A spring balancer pulls on a robot's arm with 5 to 16.5 kN, millions of times. It needs the same end fitting at top and bottom, so 1,200 a year.

Datum is the centre of the pivot. The fitting turns on a spherical roller bearing 22206 (30 x 62 x 20) in the middle of its width. On one side a 62 mm circlip holds the bearing and a 62 x 8 sealing cap, pressed 6 mm into the bore, keeps dust out; on the other a 45 x 62 x 7 lip seal runs on the pin. The pin's length suits an eye 44 mm wide. Grease must reach the groove in the bearing's outer ring.

Each end of the balancer has an M64 x 2 internal thread, at least 21 mm long, in a hole at least 26 mm deep. Its end face must seat 66 mm from the pivot's centre, since the balancer's length depends on it. Paint and dust are to be expected.

The pull never stops changing, so I want no weld in the ear. The ear is forged in one piece from 42CrMo4, eye and shank together, with 5° of draft to either side of the parting, then tempered and machined.

The eye is 90 mm across and 44 wide. Beside the bearing about 12 mm of metal remains on each side: 16,500 / (2 x 12 x 44) = 16 MPa, low enough for endless cycles.

The bearing's 62 mm seat is bored from one side, 32 deep, to a 5 mm shoulder, with the circlip's groove in front. Nearly 10 mm of bore outside the groove takes the cap. The seal has its own 7 mm deep seat on the other side. An M6 thread and a 3 mm hole lead grease to the bearing's middle.

An 80 mm collar seats at 66 mm from the pivot. Behind it a relief groove lets the M64 x 2 thread on the 25 mm shank draw up tight against the face.

The model, in FreeCAD:

```python
"""Balancer ear."""

import math
import FreeCAD as App
import Part
from FreeCAD import Vector

STOCK = 3
EYE_D, EYE_W, FORGE_DRAFT, FORGE_STOCK = 90, 44, 5, 1.5
EYE_BORE = 62
EYE_BEARING_W = 20
EYE_SHOULDER = 55
EYE_SEAL_W = 7
CIRCLIP_D, CIRCLIP_W = 65, 2.15  # groove DIN 472, bore 62
EAR_NECK, EAR_FACE, EAR_END, EAR_COLLAR, EAR_THREAD, THREAD_RELIEF = 52, 66, 91, 80, 64, 4

ORIGIN, X, Y, Z = Vector(0, 0, 0), Vector(1, 0, 0), Vector(0, 1, 0), Vector(0, 0, 1)


def outline(discs, y):
    """The wire of a belt that runs anticlockwise round circles (x, z, r), seen from the side."""
    turns = []
    for (x0, z0, r0), (x1, z1, r1) in zip(discs, discs[1:] + discs[:1]):
        turns.append(math.atan2(z1 - z0, x1 - x0) - math.acos((r0 - r1) / math.hypot(x1 - x0, z1 - z0)))
    arcs = []
    for k, (x, z, r) in enumerate(discs):
        start = turns[k - 1]
        sweep = (turns[k] - start) % (2 * math.pi)
        arcs.append([Vector(x + r * math.cos(a), y, z + r * math.sin(a)) for a in (start, start + sweep / 2, start + sweep)])
    edges = []
    for arc, following in zip(arcs, arcs[1:] + arcs[:1]):
        edges.append(Part.Arc(*arc).toShape())
        edges.append(Part.LineSegment(arc[2], following[0]).toShape())
    return Part.Wire(edges)


def slab(discs, depth, edge, lean):
    """An outline seen from the side, drawn with draft from y = 0 to depth, where its edge is rounded."""
    inset = depth * math.tan(math.radians(lean))
    far = [(x, z, r - inset) for x, z, r in discs]
    part = Part.makeLoft([outline(discs, 0), outline(far, depth)], True, True)
    return part.makeFillet(edge, [e for e in part.Edges if abs(e.CenterOfMass.y - depth) < 0.001])


def spun(points):
    profile = [Vector(r, 0, z) for r, z in points]
    return Part.Face(Part.makePolygon(profile + profile[:1])).revolve(ORIGIN, Z, 360)


LEAD_IN = 0.8
FORGED_HALF = EYE_W / 2 + FORGE_STOCK


def ear_head():
    half = slab([(0, 0, EYE_D / 2), (20, EAR_NECK + 2, 8), (-20, EAR_NECK + 2, 8)], FORGED_HALF, 4, FORGE_DRAFT)
    eye = half.fuse(half.mirror(ORIGIN, Y))

    # The round neck, with draft on its underside
    r = EAR_COLLAR / 2
    low = EAR_NECK - 5
    side = low + r * math.tan(math.radians(FORGE_DRAFT))
    profile = [Vector(-r, y, z) for y, z in [(0, low), (r, side), (r, EAR_NECK + 1), (-r, EAR_NECK + 1), (-r, side), (0, low)]]
    wedge = Part.Face(Part.makePolygon(profile)).extrude(X * (2 * r))
    neck = Part.makeCylinder(r - 1, EAR_NECK).common(wedge)
    return eye.fuse(neck).removeSplitter()


def ear_shank():
    collar, thread = EAR_COLLAR / 2, EAR_THREAD / 2
    relief = thread - 1.5
    return spun([
        (0, EAR_NECK), (collar - 1, EAR_NECK), (collar, EAR_NECK + 1),
        (collar, EAR_FACE - 1), (collar - 1, EAR_FACE),
        (relief, EAR_FACE), (relief, EAR_FACE + THREAD_RELIEF), (thread, EAR_FACE + THREAD_RELIEF),
        (thread, EAR_END - 1), (thread - 1, EAR_END), (0, EAR_END),
    ])


def eye_bore():
    """Bearing seat, circlip groove, shoulder and seal seat, along y."""
    face, bore, shoulder = EYE_W / 2, EYE_BORE / 2, EYE_SHOULDER / 2
    bearing, seal = EYE_BEARING_W / 2, EYE_W / 2 - EYE_SEAL_W
    return spun([
        (0, face + 0.2), (bore + LEAD_IN + 0.2, face + 0.2), (bore, face - LEAD_IN),
        (bore, bearing + CIRCLIP_W), (CIRCLIP_D / 2, bearing + CIRCLIP_W), (CIRCLIP_D / 2, bearing), (bore, bearing),
        (bore, -bearing), (shoulder + LEAD_IN, -bearing), (shoulder, -bearing - LEAD_IN),
        (shoulder, -seal), (bore, -seal),
        (bore, -face + LEAD_IN), (bore + LEAD_IN + 0.2, -face - 0.2), (0, -face - 0.2),
    ]).rotated(ORIGIN, X, -90)


def eye_nipple():
    """M6 tapped hole, its pilot hole and the 3 mm drilling into the bore."""
    top = EYE_D / 2
    tools = [
        Part.makeCylinder(3, 8, Z * (top - 7)),
        Part.makeCylinder(2.5, 3, Z * (top - 9)),
        Part.makeCone(2.5, 0, 1.5, Z * (top - 9), Z * -1),
        Part.makeCylinder(1.5, 7, Z * (top - 15)),
    ]
    # The seams are turned away from the parting of the forging
    return [tool.rotated(ORIGIN, Z, 45).rotated(ORIGIN, Y, -80) for tool in tools]  # feeds the groove of the bearing's outer ring


facings = [Part.makeCylinder(EYE_D / 2 + 1, STOCK + 1, Y * (way * EYE_W / 2), Y * way) for way in (1, -1)]

result = ear_head().fuse(ear_shank()).removeSplitter()
for cutter in facings + [eye_bore()] + eye_nipple():
    result = result.cut(cutter)
Part.show(result)
```
